A robot's base axis is stopped by a mild steel pin that bends in a crash. This part holds the pin in the base's wall and is changed with it, from outside. Measure from the wall's flat outer face.
- Window in the wall: 52 x 24 mm with round ends, long side level. M8 threads lie 38 mm to either side of its centre.
- Pin Ø16, held from 13 to 28 mm outside the face. Inward of that it must be free to bend 25° to either side.
- Crash: 7 kN sideways on the pin, 32 mm inward of where it is held.
- Room on the face: 99 mm wide, 37 mm high, centred on the window.
- The base is cast aluminium and must stay dust- and splash-tight.
- 300 a year.

The crash bends the pin with 7 x 32 = 224 Nm, and only 15 mm of hole resists it. At the hole's edge the pressure comes to about 490 MPa. Mild steel would open up there and the pin would tilt instead of bending, so the block is milled from 42CrMo4.

Inward of the grip I cut a slot 36 x 18 mm. Over its 19 mm depth a 25° bend moves the pin 19 x tan 25° = 8.9 mm sideways, and the slot leaves 10.

A 6 mm spigot fits the window and takes the side force, so the two M8 screws needn't carry it in shear. It presses on the aluminium with roughly 53 MPa. The flange is 98 x 34 x 18 mm and bears metal to metal on its two ends. Between them a recess 0.4 mm deep takes a 0.5 mm gasket.

The model, in OpenSCAD:

```openscad
// Stop block. It bears on its two ends, with a gasket in the recess between them, and leaves the pin room to bend

$fn = 96;
eps = 0.01;

MILLED_FIT = 0.16;
LEAD_IN = 0.5;  // chamfer at each seat
GASKET_GAP = 0.4;
CLEARANCE = 9;  // M8
STOP_WINDOW = [52, 24];
STOP_FLANGE = [98, 34];
STOP_T = 18;
STOP_SPIGOT = 6;
STOP_SCREWS = 76;
STOP_SEAL_W = 5;
STOP_BOSS = [56, 26];  // the boss that holds the pin
STOP_H = 28;
PIN_D = 16;
PIN_ROOT = 13;
PIN_ROOM = [36, 18];

STOP_SEAL = STOP_WINDOW[0] + 2 * STOP_SEAL_W;

module oblong(size, h, play = 0) {
    d = size[1] - play;
    linear_extrude(h)
        hull()
            for (side = [-1, 1])
                translate([side * (size[0] - size[1]) / 2, 0])
                    circle(d = d);
}

module body() {
    difference() {
        union() {
            oblong(STOP_FLANGE, STOP_T);
            oblong(STOP_BOSS, STOP_H);
        }
        translate([-STOP_SEAL / 2, -STOP_FLANGE[1], -eps])
            cube([STOP_SEAL, 2 * STOP_FLANGE[1], GASKET_GAP + eps]);
    }
}

module spigot() {
    d = STOP_WINDOW[1] - MILLED_FIT;
    translate([0, 0, -STOP_SPIGOT])
        hull()
            for (side = [-1, 1])
                translate([side * (STOP_WINDOW[0] - STOP_WINDOW[1]) / 2, 0, 0]) {
                    cylinder(h = LEAD_IN, r1 = d / 2 - LEAD_IN, r2 = d / 2);
                    translate([0, 0, LEAD_IN])
                        cylinder(h = STOP_SPIGOT + GASKET_GAP - LEAD_IN + eps, d = d);
                }
}

difference() {
    union() {
        body();
        spigot();
    }

    translate([0, 0, -STOP_SPIGOT - eps])
        oblong(PIN_ROOM, STOP_SPIGOT + PIN_ROOT + eps);

    for (side = [-1, 1])
        translate([side * STOP_SCREWS / 2, 0, -eps])
            cylinder(h = STOP_T + 2 * eps, d = CLEARANCE);

    translate([0, 0, PIN_ROOT - eps])
        cylinder(h = STOP_H - PIN_ROOT + 2 * eps, d = PIN_D);
}
```
